Behind its mop, a floor-washing robot sucks up water through a channel between a lip and a squeegee blade. The blade is wider than the mop head, so at each end some 24 mm of it has no channel. This part extends the channel there.

Measure from the floor, the blade's front face and the end plate's outer face.

- Blade: runs 24 mm past the plate.
- Lip: its front face is 20.8 mm ahead of the blade, its rear face 18.8 mm.
- End plate: flat steel, lower edge 4 mm up, reaching to 0.5 mm from the blade. Air passes under it into the main channel. A ramp at its front lifts the mop head over door sills.
- A nut on the blade's front, 8 mm across, is centred 23 mm up.
- The part meets door sills at walking pace and must not scratch floors.
- Water with detergent; 4,000 a year, one shape for left and right.

Sills and delicate floors ask for rubber, and EPDM stands water and detergent. The piece is pressed in a simple mould and glued to the end plate.

Its section is an L: a front wall in line with the lip and as thin, 2 mm, and a roof that runs back to the blade, 6 mm thick so that suction and knocks don't fold it. The blade itself closes the rear. The roof's underside is 9 mm up, which leaves a passage about 19 × 9 mm. The outer end stays open, so the air drawn in there sweeps water along the blade's tip toward the main channel.

The wall ends 1 mm above the floor and doesn't drag. The top is at 15 mm, about 4 mm below the nut.

Sills set the wall's thickness. When the end plate slides over one, the wall can hang 3 mm below the sill's top; a wall as thick as the roof would butt against the sill with its square front edge and tear at the glue. At a third of the thickness it bends 3³ = 27 times as easily, and folds back over the sill as the rubber lip does. Suction doesn't fold the lip, which is as thin, and won't fold the wall.

Only the roof's end, some 20 × 6 mm, is glued to the plate. Glue on the wall's end would hold it down to the plate's lower edge, and leave only 3 mm of its 8 mm free to fold there.

The section is symmetrical along its 24 mm length and tapers by 0.6° from the middle to both ends. The mould parts at the middle, and the same piece fits left and right.

The part in CadQuery (millimetres):

```python
"""End shoe. Front wall and roof of the suction channel beyond an end plate; the air that it draws in sweeps the blade's end. z = 0 is the floor; x runs to the rear, with the blade's front face at x = 56; y = 0 is the middle of the shoe's length, 12 from the end plate's outer face."""

import math

import cadquery as cq

SHEET = 2
ROLLER_D = 64
ROLLER_R = ROLLER_D / 2
CHANNEL_X0 = 37.2
CHANNEL_X1 = 56
CHANNEL_Z0 = -23
SHOE_L = 24
SHOE_ROOF = 6
SHOE_GAP = 1

x0, roof = CHANNEL_X0 - SHEET, ROLLER_R + CHANNEL_Z0


def shoe_outline(inset):
    """The shoe's profile (x, z), drawn in by inset on every side."""
    left, bottom = x0 + inset, SHOE_GAP + inset
    right, top = CHANNEL_X1 - inset, roof + SHOE_ROOF - inset
    corners = [
        (left, bottom),
        (CHANNEL_X0 - inset, bottom),
        (CHANNEL_X0 - inset, roof + inset),
        (right, roof + inset),
        (right, top),
        (left, top),
        (left, bottom),
    ]
    return cq.Sketch().polygon(corners).vertices("<X and >Y").fillet(3 - inset)


# The wall is as thin as the lip and folds over sills, so only the roof's end is glued
end_inset = SHOE_L / 2 * math.tan(math.radians(0.6))
shoe = (
    cq.Workplane("XZ")
    .placeSketch(
        shoe_outline(0),
        shoe_outline(end_inset).moved(cq.Location(cq.Vector(0, 0, SHOE_L / 2))),
    )
    .loft()
    .mirror("XZ", union=True)
)

result = shoe
```
